In a robot's wrist two mitre gears meet at a right angle and need a closed grease room. Origin where their axes cross, in mm.

- The wrist is open between cheeks at y = ±39, and ends in a nose face at x = 40; its height is z = ±50. The two corners at the nose have a radius of 10.5. Behind, the cheeks end in a half circle of radius 50 about y, with free room beyond.
- One gear turns about y, on the cheek at +39; the other about x, in the nose. Both are 67 across the teeth, and come in through holes of 72 in the cheek and 70 in the nose.
- The nose gear's hollow sleeve, 30 in diameter, reaches back to x = 15. A 30 × 37 × 4 lip seal is to run on it.
- An 18 mm torch lead comes through the sleeve and bends away behind it, so the space behind must stay open.
- M4 threads in the nose at y = −14, z = ±42.
- Screw heads stand 5 proud of the cheek at −39, out to x = 20.
- The part slides in along z, before the gears. 50 a year.

The room is two crossing cylinders with thin walls, which would need milling from several sides, and 50 a year don't pay for a mould. Powder printing in PA12 makes it in one go, all but the seal's seat.

In plan it is an L. One limb lies against the nose, the other against the cheek at +39, and the inner corner stays open for the lead. The walls toward the lead are 3 mm. The gear rooms are 73 and 70 mm across, round teeth of 67. In the corner between nose and cheek they would leave a strand only 0.5 mm thick at z = 0, which could break off into the gears. So it is cut away over z = ±10, and what stays beyond is 2.5 mm thick or more. In the gap the wrist's own solid corner closes the room.

It is 77.4 mm wide, 0.3 mm clear of each cheek, so that it slides in. Liquid sealant closes the joints. For this the cheek's limb runs on to x = −42 with a square corner, which leaves a 5.5 mm land behind the gear.

The seal sits in a 37 mm bore, backed by a collar 44 mm across. A printed bore strays by some 0.3 mm, too much for the seal to grip, so it is printed at 36 and bored to 37 H8 from the nose's side. The model shows it bored; with `bored=False` it gives the shape to print. Two M4 screws are sunk deep, with 6 mm of material left under their heads. A groove along the far edge clears the screw heads on the other cheek.

The model, in build123d:

```python
"""Gear shroud."""

import functools
from build123d import *

CUT = Mode.SUBTRACT
CLEAR = {3: 3.4, 4: 4.5, 5: 5.5, 6: 6.6, 8: 9, 10: 11, 12: 13.5, 16: 18, 20: 22}  # ISO 273, medium
MIDDLE = [(0, 0)]


def grid(us, vs):
    return [(u, v) for u in us for v in vs]


def both(*values):
    return [sign * value for value in values for sign in (-1, 1)]


def spot(axis, level, u=0, v=0):
    return Vector({"X": (level, u, v), "Y": (u, level, v), "Z": (u, v, level)}[axis])


def toward(side):
    return spot(side[1], 1 if side[0] == "+" else -1)


def across(axis, level=0):
    """The sketch plane square to an axis."""
    return {"X": Plane.YZ.offset(level), "Y": Plane.XZ.offset(-level), "Z": Plane.XY.offset(level)}[axis]


def facing(side, level=0, u=0, v=0):
    """A place whose z looks to that side."""
    return Plane(spot(side[1], level, u, v), x_dir=(0, 1, 0) if side[1] == "X" else (1, 0, 0), z_dir=toward(side)).location


def barrel(axis, d, start, end, at=MIDDLE, mode=Mode.ADD, to_d=None):
    """Cylinders, or cones from d to to_d, along an axis."""
    side, on_end = ("+" if end > start else "-") + axis, (Align.CENTER, Align.CENTER, Align.MIN)
    with Locations(*[facing(side, start, *place) for place in at]):
        if to_d is None:
            Cylinder(d / 2, abs(end - start), align=on_end, mode=mode)
        else:
            Cone(d / 2, to_d / 2, abs(end - start), align=on_end, mode=mode)


def block(xs, ys, zs, mode=Mode.ADD):
    with Locations(tuple(sum(span) / 2 for span in (xs, ys, zs))):
        Box(*(abs(b - a) for a, b in (xs, ys, zs)), mode=mode)


def slab(axis, start, end, size, radius, at=MIDDLE, mode=Mode.ADD, taper=0):
    """Rectangles with round corners, extruded along an axis."""
    with BuildSketch(across(axis, start)) as outline:
        with Locations(*at):
            RectangleRounded(*size, radius)
    extrude(outline.sketch, abs(end - start), dir=spot(axis, end - start).normalized(), taper=taper, mode=mode)


WRIST_R = 50
CHEEK_Y = 39
NOSE_X = (40, 92)
GEAR_PASS = 70
SHROUD_SCREWS, SHROUD_T, SHROUD_BACK = grid([-14], both(42)), 6, 42
NOSE_SEAL, GEAR_ROOM_X = (30, 37, 4), 21  # shuts the mitre gears' grease room, on the nose gear's sleeve


@functools.cache
def make_gear_shroud(bored=True):
    """Is set on liquid sealant, and shuts the mitre gears' grease room."""
    inner, wall, (sleeve, seat, wide) = CHEEK_Y - 0.3, GEAR_ROOM_X - 3, NOSE_SEAL
    with BuildPart() as shroud:
        slab("Z", -WRIST_R + 2, WRIST_R - 2, (NOSE_X[0] + SHROUD_BACK, 2 * inner), 11, [((NOSE_X[0] - SHROUD_BACK) / 2, 0)])
        block((-SHROUD_BACK, 0), (wall, inner), both(WRIST_R - 2))  # a square corner carries the sealing land round behind the cheek's gear
        block((-50, wall), (-inner, wall), both(WRIST_R), CUT)  # the lead's way
        barrel("X", seat + 7, wall - wide, wall)
        barrel("Y", GEAR_PASS + 3, GEAR_ROOM_X, inner, mode=CUT)
        barrel("X", GEAR_PASS - 8, GEAR_ROOM_X, NOSE_X[0], mode=CUT)
        barrel("X", GEAR_PASS, GEAR_ROOM_X + 5, NOSE_X[0], mode=CUT)
        block((30, NOSE_X[0]), (30, inner), both(10), CUT)  # takes away a strand between the rooms, too thin to last
        barrel("X", seat if bored else seat - 1, GEAR_ROOM_X - wide, GEAR_ROOM_X, mode=CUT)  # printed 1 smaller, then bored to H8
        barrel("X", sleeve + 1, wall - wide, GEAR_ROOM_X, mode=CUT)
        barrel("X", CLEAR[4], wall, NOSE_X[0], SHROUD_SCREWS, CUT)
        barrel("X", 8.5, wall, NOSE_X[0] - SHROUD_T, SHROUD_SCREWS, CUT)
        block((wall, GEAR_ROOM_X - 0.5), (-inner, 5.2 - inner), both(WRIST_R), CUT)  # passes the screw heads on the other cheek
    return shroud.part


result = make_gear_shroud()
```
